The insert closes a GL45 bottle neck (flat rim from 30 to 42 mm) and carries two vertical 1/4-28 UNF ports, 11 mm either side of its axis. Taking z = 0 at the ceiling of the screw ring that presses it down, the ring has a 42.5 mm pocket below, 3 mm deep, and an opening above that narrows to 35 mm at z = 2.1 and ends at z = 2.5. The ring must turn freely and stay captive.

One port takes a 3.175 mm tube with a 5.1 mm wide ferrule, whose nut needs full thread to within 2.95 mm of a flat floor, at 0.45 N m. The other takes a valve with a 5.2 mm nose that reaches 9.2 mm below its shoulder; the shoulder must stay clear. Methanol and acetonitrile splash the underside. A 35 x 2.5 mm FKM O-ring is available, but swells in them. Yearly need: 20,000.

Solvent splashes this piece, and it must seal on glass, so it is PTFE: turned from rod, then drilled and tapped.

PTFE alone creeps, so the O-ring backs it from a dry groove. A 0.5 mm lip, rooted at 31 mm, carries a land from 37 to 39 mm that stands 0.5 mm proud. Pressed flush, it squeezes the O-ring by up to 20%. The slit behind the lip gives it a 3.5 mm lever, so it strains only about 3%.

The flange is 42 x 2.5 mm. A 34.7 mm journal runs in the ring's opening, and a 35.4 mm bead at z = 2.7 snaps through it, leaving 0.2 mm of lift.

The ports are 8.5 mm deep, so the valve's nose lands 0.7 mm before its shoulder. Full thread ends 5.7 mm down, 2.8 mm above the floor, and the tap has room below. A 3.3 mm hole passes the tube. The 34 mm boss rises 8 mm above the ring, for a hand to hold.

The model, in build123d:

```python
"""Insert."""

from build123d import *

UNF_D = 6.35
UNF_CORE_D = 5.5
PASSAGE_D = 3.3  # clears 1/8 inch tube
RING_H = 27.5
CEILING_Z = 25
BOSS_D, BOSS_H, BOSS_CHAMFER = 34, 10.5, 0.9
BEAD_D, BEAD_LAND, BEAD_H, SWIVEL_PLAY = 35.4, 0.5, 1.5, 0.2
JOURNAL_D = 34.7  # the ring turns on it
MARK_R, MARK_BALL_D, MARK_DEPTH = 1, 2.5, 0.15
PORT_X, PORT_MOUTH_D = 11, 6.7
PORT_DEPTH, TAP_DEPTH = 8.5, 7.1  # 1/4-28 flat-bottom port
FLANGE_D, FLANGE_H, FLANGE_CHAMFER = 42, 2.5, 0.3
SEAL_CORD = 2.5
SEAL_SEAT_D = 35.4
LIP_D, LIP_H, LIP_ROOT_D, SLIT_H = 41, 0.5, 31, 0.6  # the lip bends from its root, and keeps the O-ring in
LAND_BORE, LAND_D, LAND_H = 37, 39, 0.5  # seals on the rim of a GL45 neck; pushed flush, it squeezes the O-ring by 20%
BEAD_Z = RING_H - CEILING_Z + SWIVEL_PLAY
LIP_Z = -FLANGE_H - SEAL_CORD
LAND_Z = LIP_Z - LIP_H - LAND_H


def profile(*corners):
    """A half section through corners (radius, z); a third number rounds that corner."""
    with BuildSketch(Plane.XZ) as half:
        Polygon(*[corner[:2] for corner in corners], align=None)
        for r, z, radius in (corner for corner in corners if len(corner) == 3):
            fillet(half.vertices().sort_by_distance((r, z))[0], radius)
    return half.sketch


face_z = LIP_Z - LIP_H
with BuildPart() as insert:
    # Boss with its journal and snap bead
    revolve(profile((0, 0), (JOURNAL_D / 2, 0), (JOURNAL_D / 2, BEAD_Z), (BEAD_D / 2, BEAD_Z), (BEAD_D / 2, BEAD_Z + BEAD_LAND),
                    (BOSS_D / 2, BEAD_Z + BEAD_H), (BOSS_D / 2, BOSS_H), (0, BOSS_H)))
    chamfer(insert.edges().group_by(Axis.Z)[-1], BOSS_CHAMFER)
    # Flange and the seat of the O-ring
    revolve(profile((0, LIP_Z + SLIT_H), (SEAL_SEAT_D / 2, LIP_Z + SLIT_H), (SEAL_SEAT_D / 2, -FLANGE_H),
                    (FLANGE_D / 2, -FLANGE_H), (FLANGE_D / 2, 0), (0, 0)))
    chamfer(insert.edges().filter_by(GeomType.CIRCLE).group_by(SortBy.RADIUS)[-1], FLANGE_CHAMFER)
    # Sealing lip with its raised land
    revolve(profile((0, face_z), (LAND_BORE / 2, face_z), (LAND_BORE / 2, LAND_Z), (LAND_D / 2, LAND_Z), (LIP_D / 2, face_z),
                    (LIP_D / 2, LIP_Z), (LIP_ROOT_D / 2, LIP_Z), (LIP_ROOT_D / 2, LIP_Z + SLIT_H), (0, LIP_Z + SLIT_H)))
    # Two 1/4-28 flat-bottom ports
    with Locations((-PORT_X, 0, BOSS_H), (PORT_X, 0, BOSS_H)):
        CounterSinkHole(UNF_D / 2, PORT_MOUTH_D / 2, TAP_DEPTH, 90)
        CounterBoreHole(PASSAGE_D / 2, UNF_CORE_D / 2, PORT_DEPTH)
    # Centre mark
    with BuildSketch(Plane.XZ), Locations((MARK_R, BOSS_H + MARK_BALL_D / 2 - MARK_DEPTH)):
        Circle(MARK_BALL_D / 2)
        split(bisect_by=Plane.XZ.offset(-BOSS_H), keep=Keep.TOP)
    revolve(mode=Mode.SUBTRACT)

result = insert.part
```
